This is the front axle of a three-wheeled glass lifter, and the chassis slides along it to trim the pane sideways.

From the chassis's middle, two plain bushes of 50 mm bore sit at 139 to 179 mm on each side. The travel is 75 mm either way. The wheels are 744 mm apart, centre to centre. Each hub is 100 mm long and centred on its wheel. It turns on two 6206 bearings, whose 30 mm inner rings and the spacer between them fill the full 100 mm and are clamped endwise by a washer with an M10 screw. A sleeve at the axle's middle moves it; an M10 bolt passes vertically through both.

Together the wheels carry 13 kN, and rain and grit reach the sliding surface. Quantity: 200 a year.

The axle is both a beam and a slide, so it needs strength and a hard, smooth skin. I use heat-treated 42CrMo4 bar, turned at the ends, cross-drilled, ground and chromed.

The sliding part is 49.96 mm in diameter, for a running fit in the bushes. Under the weight, the worst case is full shift, with one wheel 447 mm from the chassis's middle. The bending moment at the 10.1 mm cross hole is then 1,385 Nm. The hole takes metal from top and bottom and leaves a section of 8,040 mm³, so the nominal stress is 172 MPa.

Each end steps down to a 29.98 mm stub, on which the inner rings slide by hand. The nearer wheel puts 7.8 kN × 50 mm on the shoulder: 148 MPa. If its tyre slips sideways, 6.2 kN at the floor, 190 mm below, can raise this to about 600 MPa. A crack that starts in a square inner corner there could cost a wheel, so the corner has a radius of 0.8 mm, which the bearing ring's own 1 mm corner clears. That case is still to be tested and the corner inspected.

The stubs are 99.5 mm long, half a millimetre shorter than the rings and spacer, so the washer clamps the rings and not the axle's end. Each end is tapped M10, 25 mm deep.

CAD program (CadQuery, mm):

```python
"""Axle, about its own middle: z runs along it, and y is vertical."""

import cadquery as cq

PIN_PLAY = 0.04  # f7 pin in an H7 bore
CONE_PLAY = 0.02
LEAD = 1
PIN_THREAD_DEPTH = 25  # of M10
TRACK = 744
AXLE_D = 50
STUB_D = 30
STUB_FILLET = 0.8  # at the shoulder; clears the bearing ring's 1 mm corner
SHIFT_ARM_T = 20
SHIFT_ARM_Y = -45
CROSS_BOLT_HOLE = 10.1
SLEEVE_L = 110
SLEEVE_Y = SHIFT_ARM_Y - SHIFT_ARM_T / 2
HUB_L = 100


shoulder, end, r, stub = (TRACK - HUB_L) / 2, (TRACK + HUB_L) / 2 - 0.5, (AXLE_D - PIN_PLAY) / 2, (STUB_D - CONE_PLAY) / 2
half = [(r, shoulder - LEAD), (r - LEAD, shoulder), (stub, shoulder), (stub, end - LEAD), (stub - LEAD, end), (5, end), (5, end - PIN_THREAD_DEPTH), (0, end - PIN_THREAD_DEPTH)]

axle = (
    cq.Workplane("XZ")
    .polyline(half + [(x, -z) for x, z in half[::-1]])
    .close()
    .revolve(360, (0, 0, 0), (0, 1, 0))
    .edges("%CIRCLE")
    .filter(lambda e: abs(e.radius() - stub) < 0.01 and abs(abs(e.Center().z) - shoulder) < 0.01)
    .fillet(STUB_FILLET)
)
cross_bolt_hole = (
    cq.Workplane("XZ", origin=(0, 0, SLEEVE_Y + SLEEVE_L / 2))
    .circle(CROSS_BOLT_HOLE / 2)
    .extrude(AXLE_D, both=True)
)

result = axle.cut(cross_bolt_hole)
```
